A robot arm's base needs a housing for its two sockets and power button. Heights are from the base's mounting face, where a round foot 140 mm across lies beneath. The base is 84 mm in diameter up to 35 mm, then 90 mm. On its back, a window 21 mm wide lets leads and a socket wrench through, centred 11 mm to one side. The three units have M12 bushes 10 mm long and sit opposite it at heights of 43, 63 and 83 mm, with nuts on the inside. An M4 thread is ready in the base's back at 101 mm. The housing mustn't stick out past the foot or rise above 140 mm. Plugs get pulled by hand, outdoors in dust and dew. Two a year.

A ring and a hollow panel in one piece would need a costly mould, so at two a year it is printed in PA12 and painted.

The ring does most of the holding. Its 84.4 mm bore slips over the neck, and it is caught between the foot and the step to 90 mm, which are 35 mm apart. Print and paint can add 0.3 mm, and a ring of the full 35 would then hold the foot off the base. So the ring is 34.5 mm high, which leaves at least 0.2 mm of play over the foot when the housing is pushed up to the step. A single M4 screw at the top then stops the panel from tilting when a plug is pulled.

The panel is 54 mm wide and 107.5 high, and its face stands 62 mm from the axis. Its corners are then about 67 mm out, inside the foot's 70. The wall is 3 mm, which leaves 7 mm of each bush for the nut. From the bushes' ends it is only about 8 mm to the base, too little for the leads to turn in, so they run straight on through the window. The three holes are 12.1 mm. Three shallow blind recesses lie beside them.

Left dry, the joints would let in dust and dew: the panel's edges stand 0.1 mm off the base, close to the open window. The ring's play above and below also leads in, through the 0.2 mm gap round the neck. So the ring's top and underside are coated 1 mm thick with neutral-cure silicone just before the housing and the foot go on. When the housing is fitted, a 3 mm bead of the same silicone is run along the panel's top and down both sides to the ring. A smear goes under the M4 screw's head and the three units' collars, as their holes lead in too. To take the housing off again, the bead is cut with a knife. The silicone under and over the ring holds it too: once the foot's screws are out, it is cut with a long, thin blade, first along the foot and then along the step.

The model, in build123d:

```python
"""Connector box. The blue ring round the base, with the connector panel on its back."""

import math
from types import SimpleNamespace as Sizes
from build123d import *

PITCH = {2: 0.4, 2.5: 0.45, 3: 0.5, 4: 0.7, 5: 0.8, 6: 1, 8: 1.25, 10: 1.5, 12: 1.75}
CLEAR = {2: 2.4, 2.5: 2.9, 3: 3.4, 4: 4.5, 5: 5.5, 6: 6.6, 8: 9, 10: 10.5}
SUNK_HEAD = 2.24  # ISO 10642, times the diameter
BEARINGS = {6802: (15, 24, 5, 17.9), 6801: (12, 21, 5, 14.9), 625: (5, 16, 5, 8.5), 6002: (15, 32, 9, 20.4)}  # bore, outside, width, inner ring
BOARD_T = 1.6
X, Y, Z = Vector(1, 0, 0), Vector(0, 1, 0), Vector(0, 0, 1)
SLEEVE_T = 1
BLUE_H = 35
RING_PLAY = 0.5  # under the housing, for what print and paint add and for the silicone
PANEL_X = -62
PANEL_W = 54
PANEL_H = 108
BASE_NECK = 84
SOCKETS = [(-11, 43), (-11, 63)]  # power and Ethernet, (y, z) on the connector panel
POWER_BUTTON = (-11, 83)
# The arm's two sizes of joint, and places inside them; this part uses only BIG.skin, the base's larger diameter
BIG = Sizes(name="Large", skin=90, half=14, spigot=80, step=16, link_m=4, link_l=(12, 10), link_z=7.8, link_step=60, m=3, can=64, stator=55, rotor=33, iron=14,
            flange=76, flange_t=4, flange_bc=70.5, gear=60, gear_top=6, gear_bc=54, gear_l=12, flex=44, boss=30, flex_bc=20, flex_m=4, dowel_bc=24.5,
            roller=(50, 66, 8), seat=12, bearing=6802, rated=48, peak=74, speed=80)
SMALL = Sizes(name="Small", skin=70, half=12, spigot=61, step=12, link_m=3, link_l=(8, 6), link_z=7, link_step=54, m=2.5, can=49, stator=40, rotor=24, iron=8,
              flange=58.5, flange_t=3.5, flange_bc=54.5, gear=48, gear_top=5, gear_bc=43, gear_l=10, flex=36, boss=25, flex_bc=15, flex_m=3, dowel_bc=20,
              roller=(40, 51, 5), seat=11, bearing=6801, rated=13, peak=34, speed=70)
SPACER_L = 3  # under a board
STACK_TOP = -15.5
LID_T = 5
SLIP_H = 7
KEY_T = 1
KEY_LIFT = 2
for j in (BIG, SMALL):
    j.band = j.skin - 2 * SLEEVE_T - 0.4  # a link's end, under the sleeve
    j.top = j.seat + j.roller[2]  # of the crossed-roller bearing
    j.split = j.gear_bc + j.m  # between its rings
    j.rim_z = j.top + 1.5  # where the lid seats on the output ring
    j.lid_z = j.rim_z + 3
    j.lid_top = j.lid_z + LID_T
    j.lid_bc = (j.roller[1] + j.spigot) / 2
    j.journal, j.race = BEARINGS[j.bearing][:2]
    j.nose = j.journal - 1
    j.rear_z = j.lid_top + SLIP_H  # the rear board's underside
    j.stack = (STACK_TOP - j.iron, STACK_TOP)
    j.can_end = j.stack[0] - 4
    j.cap_z, j.cap_back, j.shaft_end = j.can_end - 2.5, j.can_end - 5.8, j.can_end - 7.5
    j.drive_z = j.cap_back - SPACER_L  # the drive board's face toward the motor
    j.key_z = j.drive_z - BOARD_T - KEY_LIFT
    j.tube_end = j.key_z - KEY_T - 1


def seat(at, normal=Z, x=None):
    """A place on a face, its z pointing out of the material."""
    normal = Vector(normal)
    return Plane(at, x or (X if abs(normal.X) < 0.9 else Y), normal).location


def outline(points):
    """Half a section, to revolve about Z: corners (r, z), or (r, z, chamfer)."""
    corners, out = [Vector(p[0], 0, p[1]) for p in points], []
    for k, (p, at) in enumerate(zip(points, corners)):
        sides = (corners[k - 1], corners[(k + 1) % len(corners)])
        out += [at + (side - at).normalized() * p[2] for side in sides] if len(p) > 2 else [at]
    return Face(Wire.make_polygon(out))


def ring(bore, outside, z0, z1, chamfer=0):
    edge = (chamfer,) if chamfer else ()
    inner = edge if bore else ()
    return outline([(bore / 2, z0, *inner), (outside / 2, z0, *edge), (outside / 2, z1, *edge), (bore / 2, z1, *inner)])


def shape(points):
    """A flat outline in XY: corners (x, y), or (x, y, radius)."""
    corners, runs = [Vector(p[0], p[1]) for p in points], []
    for k, (p, at) in enumerate(zip(points, corners)):
        a, b = ((side - at).normalized() for side in (corners[k - 1], corners[(k + 1) % len(corners)]))
        if len(p) > 2 and p[2]:
            half = math.radians(a.get_angle(b)) / 2
            runs.append((at + a * p[2] / math.tan(half), at + (a + b).normalized() * p[2] * (1 / math.sin(half) - 1), at + b * p[2] / math.tan(half)))
        else:
            runs.append((at,))
    edges = []
    for run, after in zip(runs, runs[1:] + runs[:1]):
        edges += [Edge.make_three_point_arc(*run)] if len(run) == 3 else []
        edges += [Edge.make_line(run[-1], after[0])] if (run[-1] - after[0]).length > 1e-6 else []
    return Face(Wire(edges))


def box_shape(x0, y0, x1, y1, radius=0):
    return shape([(x0, y0, radius), (x1, y0, radius), (x1, y1, radius), (x0, y1, radius)])


def hole(at, d, depth, through=True, tap=False, ream=False, sink=0, counter=None):
    """A hole below a seat. sink: a countersink's diameter; counter: a counterbore's diameter and depth."""
    return Sizes(at=at, d=d, depth=depth, through=through, tap=tap, ream=ream, sink=sink, counter=counter)


def cleared(seats, d, depth, sunk=False, counter=None):
    return [hole(at, CLEAR[d], depth, sink=SUNK_HEAD * d * sunk, counter=counter) for at in seats]


def drill(holes):
    """Cuts holes in the piece being built. Blind ones end in the drill's point, two pitches below the thread."""
    tools = []
    for h in holes:
        r, top = h.d / 2, 0.4
        points = [(0, top), (r, top)]
        if h.sink:
            points = [(0, 2 * top), (h.sink / 2 + 2 * top, 2 * top), (r, r - h.sink / 2)]
        if h.counter:
            points = [(0, top), (h.counter[0] / 2, top), (h.counter[0] / 2, -h.counter[1]), (r, -h.counter[1])]
        points.append((r, -h.depth))
        if h.through:
            points.append((0, -h.depth))
        elif h.tap:
            core, floor = r - PITCH[h.d] / 2, h.depth + 2 * PITCH[h.d]
            points += [(core, -h.depth), (core, -floor), (0, -floor - 0.6 * core)]
        else:
            points.append((0, -h.depth - 0.6 * r))
        tools.append(Solid.revolve(outline(points), 360, Axis.Z).moved(h.at))
    add(tools, mode=Mode.SUBTRACT)


def panel_screw_seats(x):
    return [seat((x, 0, z), -X) for z in (PANEL_H - 7,)]


def panel_seat(y, z):
    return seat((PANEL_X, y, z), -X)


r, w = BIG.skin / 2, PANEL_W / 2
with BuildPart() as p:
    revolve(ring(0, BIG.skin, RING_PLAY, BLUE_H), Axis.Z)
    extrude(Plane.YZ.offset(PANEL_X) * box_shape(-w, RING_PLAY, w, PANEL_H, 4), 32, dir=X)
    chamfer(p.faces().sort_by(Axis.X)[0].edges(), 1)
    extrude(Plane.YZ.offset(PANEL_X + 3) * box_shape(3 - w, 8, w - 3, PANEL_H - 14, 2), 28, dir=X, mode=Mode.SUBTRACT)
    revolve(outline([(0, 0), (BASE_NECK / 2 + 0.2, 0), (BASE_NECK / 2 + 0.2, BLUE_H), (r + 0.1, BLUE_H), (r + 0.1, PANEL_H), (0, PANEL_H)]), Axis.Z, mode=Mode.SUBTRACT)
    drill([hole(panel_seat(*at), 12.1, 3) for at in SOCKETS + [POWER_BUTTON]] + cleared(panel_screw_seats(PANEL_X), 4, 18, counter=(7.6, 5)))
    for z, size in ((40, (7, 14)), (60, (6, 15)), (80, (7, 14))):
        extrude(Plane.YZ.offset(PANEL_X) * Pos(13, z) * box_shape(-size[0] / 2, -size[1] / 2, size[0] / 2, size[1] / 2, 1), 1.5, dir=X, mode=Mode.SUBTRACT)

result = p.part
```
